Valves and a fan sit on the outside of a slide stainer's rear wall and need a removable cover. Positions are x, z in mm from the middle of the wall's lower edge, seen from behind.

Inside:
- fan, 92 square and 25 deep, at (0, 173), blowing out with its blades exposed;
- valves and fittings, x 45 to 185, z 44 to 121, 33 deep;
- tubes from the left, held by a 21 mm high clamp at (22, 62), and others running back to a wall hole at (-13, 77).

Six posts with M4 threads end 45 off the wall: (±52, 202), (-52, 141), (197, 173), (197, 8), (25, 8).

Keep clear of the hood hinges, which lie outside x ±71 above z 197, but for a spring rod down to z 185 at x ±128 and a pull ring down to z 182 at x ±172. Keep clear also of a serial plug reaching x 15 below z 50. The wall ends at x 206.

No load beyond handling; fingers must not reach the blades. 250 a year.

The hinges leave a narrow space beside the fan and a wide one below, so the cover is a stepped box. Its fan part is 120 mm wide and stands 11 mm clear of the hinges on both sides. The valve part stops at z 181, 1 mm beneath the pull ring and 4 mm beneath the spring rod.

It is 1.21 mm steel DC01, turret punched, folded from one blank and powder coated. The face rests on the six posts, and the walls end 1 mm short of the rear wall, so the posts alone set its position.

On the left, the valve part's wall is only 50 mm high. Up to the fan part's underside at z 110 that leaves a 60 mm opening for the tubes.

The fan blows through 193 holes of 4 mm, which keep fingers out. Together they open 193 x 12.6 = 2,430 mm². At 5.4 mm pitch the webs are 1.4 mm, wider than the sheet is thick, so they survive punching.

From the tube opening, though, a finger can reach round to the blades, so the cover alone does not guard them. The fan's lower edge, at z 127, is only 17 mm above the opening, with 20 mm free between fan and face and no wall in the way. The tubes need the opening, so the fan's designer is asked for a standard wire finger guard for 92 mm fans, held by the fan's own screws at 82.5 mm pitch. The guard is less than 10 mm deep, so it fits between fan and face. The M4 x 30 screws reach 5 mm beyond the fan, enough for 2 mm of wire and 3 mm of thread in the wall. The stainer must not run without this guard.

CAD program (build123d, mm):

```python
"""Rear cover."""

import math
from build123d import *

REAR = Rot(90, 0, 0)


def on(frames, places):
    """The places, repeated in each frame."""
    frames, places = (v if isinstance(v, list) else [v] for v in (frames, places))
    return [frame * place for frame in frames for place in places]


T = 1.21  # sheet thickness
FAN = Pos(0, 0, 173) * REAR  # needs a wire guard of its own, as fingers can reach it through the tube opening
BOX_D, FAN_BOX, VALVE_BOX = 45 + T, (-60, 60, 110, 229), (17, 205, 0, 181)  # left, right, bottom, top
BOX_SCREWS = [Pos(x, -BOX_D, z) * REAR for x, z in ((-52, 202), (52, 202), (-52, 141), (197, 173), (197, 8), (25, 8))]


def prism(axis, points, start, end, radii=()):
    """An outline drawn along x (y, z), y (x, z) or z (x, y); radii: pairs of corner and radius."""
    plane = {"x": Plane.YZ.offset(start), "y": Plane.XZ.offset(-end), "z": Plane.XY.offset(start)}[axis]
    with BuildPart() as body:
        with BuildSketch(plane) as outline:
            Polygon(*points, align=None)
            for corner, radius in radii:
                fillet(outline.vertices().sort_by_distance((*corner, 0))[0], radius)
        extrude(amount=end - start, dir=plane.z_dir)
    return body.part


def fold(axis, points, t, start, end, radius=None):
    """Sheet folded square along one face's line; the metal lies to the left of the line."""
    line, radius = [Vector(p) for p in points], radius or t
    left = [Vector(), *((b - a).normalized().rotate(Axis.Z, 90) * t for a, b in zip(line, line[1:])), Vector()]
    other = [p + a + b for p, a, b in zip(line, left, left[1:])]
    radii = []
    for k in range(1, len(line) - 1):
        outer, inner = (line[k], other[k]) if left[k].cross(left[k + 1]).Z > 0 else (other[k], line[k])
        radii += [((outer.X, outer.Y), radius + t), ((inner.X, inner.Y), radius)]
    add(prism(axis, [(p.X, p.Y) for p in line + other[::-1]], start, end, radii))


def block(xs, ys, zs, mode=Mode.ADD):
    with Locations((sum(xs) / 2, sum(ys) / 2, sum(zs) / 2)):
        Box(*(abs(b - a) for a, b in (xs, ys, zs)), mode=mode)


def holes(places, d, depth=6):
    with Locations(places):
        Cylinder(d / 2, 2 * depth, mode=Mode.SUBTRACT)


(left, neck, chin, top), (throat, right, bottom, shoulder), y, b = FAN_BOX, VALVE_BOX, -BOX_D, 2 * T
with BuildPart() as piece:
    block((left + b, neck - b), (y, y + T), (chin + b, top - b))
    block((throat + b, right - b), (y, y + T), (bottom + b, shoulder - b))
    fold("x", [(-1, top), (y, top), (y, top - 10)], T, left + b, neck - b)
    fold("y", [(neck, shoulder + 1), (neck, top), (neck - 10, top)], T, y + b + 1, -1)
    fold("x", [(-1, shoulder), (y, shoulder), (y, shoulder - 10)], T, neck, right - b)
    fold("z", [(right - 10, y), (right, y), (right, -1)], T, bottom + b, shoulder - b)
    fold("x", [(y, bottom + 10), (y, bottom), (-1, bottom)], T, throat + b, right - b)
    fold("z", [(throat, -1), (throat, y), (throat + 10, y)], T, bottom + b, 50)  # the tubes pass above this wall
    fold("x", [(y, chin + 10), (y, chin), (-1, chin)], T, left + b, throat)
    fold("z", [(left, -1), (left, y), (left + 10, y)], T, chin + b, top - b)
    mesh = [Pos(3.8 * i, 3.8 * j, BOX_D) for i in range(-11, 12) for j in range(-11, 12) if (i + j) % 2 == 0 and math.hypot(i, j) < 11.1]
    holes(on(FAN, mesh), 4)
    holes(BOX_SCREWS, 4.5)

result = piece.part
```
